- Two of these sit one behind the other on the barrel of a toy tool arm and should look like cooling fins, with a shadow gap between them.
- The barrel is round, 15.8 mm across.
- Each adds one plate, 3.2 mm, to the barrel's length.
- Below the first is a single stud on the axis; below the second are four studs at ±4 mm in both directions. All are 4.8 mm across and 1.7 mm high. Both plates are the same piece.
- On top each offers four such studs to the next piece.
- Light handling loads; pressed on and pulled off by children.
- 100,000 a year.

A fin needs something to stand out from, so the lower 1.8 mm is a round body of 15.8 mm and the upper 1.4 mm is a square of 15.9 mm. The square's corners reach 3.3 mm past the barrel, and the round body makes the shadow gap.

The underside must accept two patterns of studs. A central tube does both: its 4.78 mm bore takes the single stud, and its outside presses on the four. Those four reach 8.06 mm from the axis, beyond the round wall, so the wall is notched at each of them. The room is 1.8 mm deep, 0.1 more than a stud.

The square itself closes the top, so no second roof adds height, and it has area for four full studs.

It is injection moulded in ABS, parted under the square. The notches open outward, and the core that forms them withdraws straight down. The round body's 0.6° of draft suits this parting: it is 15.80 mm across under the square and 15.76 mm at the foot. Tapered the other way, it would catch in the lower half of the mould by 0.02 mm all round.

The model, in CadQuery:

```python
"""Fin plate."""

from math import radians, sqrt, tan
import cadquery as cq

PITCH = 8.0
PLATE = 3.2
PLAY = 0.1  # the round body stays this far inside the grid on each side, the square half as far
TWO = 2 * PITCH - 2 * PLAY
WALL = 1.5
STUD_D, STUD_H = 4.8, 1.7
SEAT = STUD_D - 0.02  # what the notches and the tube leave for a stud at their mouth; the tube's draft tightens it further in
TUBE_D = sqrt(2) * PITCH - SEAT
NOTCH = 3.6  # where a stud breaks through a round wall
DRAFT = 0.6
SLOPE = tan(radians(DRAFT))
STUDS_2X2 = [(x, y) for x in (-PITCH / 2, PITCH / 2) for y in (-PITCH / 2, PITCH / 2)]
FIN = 1.4


def studs(points, z):
    return (
        cq.Workplane("XY", origin=(0, 0, z))
        .pushPoints(points)
        .circle(STUD_D / 2)
        .extrude(STUD_H)
        .faces(">Z")
        .edges()
        .fillet(0.2)
    )


def tube(height):
    """What grips the studs from inside: a tube between four."""
    bore = cq.Workplane("XY").circle(SEAT / 2).extrude(height, taper=DRAFT)
    return cq.Workplane("XY").circle(TUBE_D / 2).extrude(height, taper=-DRAFT).cut(bore)


def round_block(height):
    """The studs below break through the round wall in four notches."""
    inside = height - PLATE + STUD_H + PLAY
    body = (
        cq.Workplane("XY")
        .circle(TWO / 2 - (height - FIN) * SLOPE)  # TWO across under the square, where the mould parts
        .extrude(height, taper=-DRAFT)
    )
    hollow = cq.Workplane("XY").circle(TWO / 2 - WALL).extrude(inside, taper=2 * DRAFT)
    notches = cq.Workplane("XY").pushPoints(STUDS_2X2).circle(SEAT / 2).extrude(STUD_H + PLAY)
    for turn in (45, -45):
        notches = notches.union(
            cq.Workplane("XY")
            .rect(2 * TWO, NOTCH)
            .extrude(STUD_H + PLAY)
            .rotate((0, 0, 0), (0, 0, 1), turn)
        )
    return body.cut(hollow).cut(notches).union(tube(inside))


square = (
    cq.Workplane("XY", origin=(0, 0, PLATE - FIN))
    .rect(TWO + PLAY, TWO + PLAY)
    .extrude(FIN)
)
plate = round_block(PLATE).union(square).union(studs(STUDS_2X2, PLATE))

result = plate
```
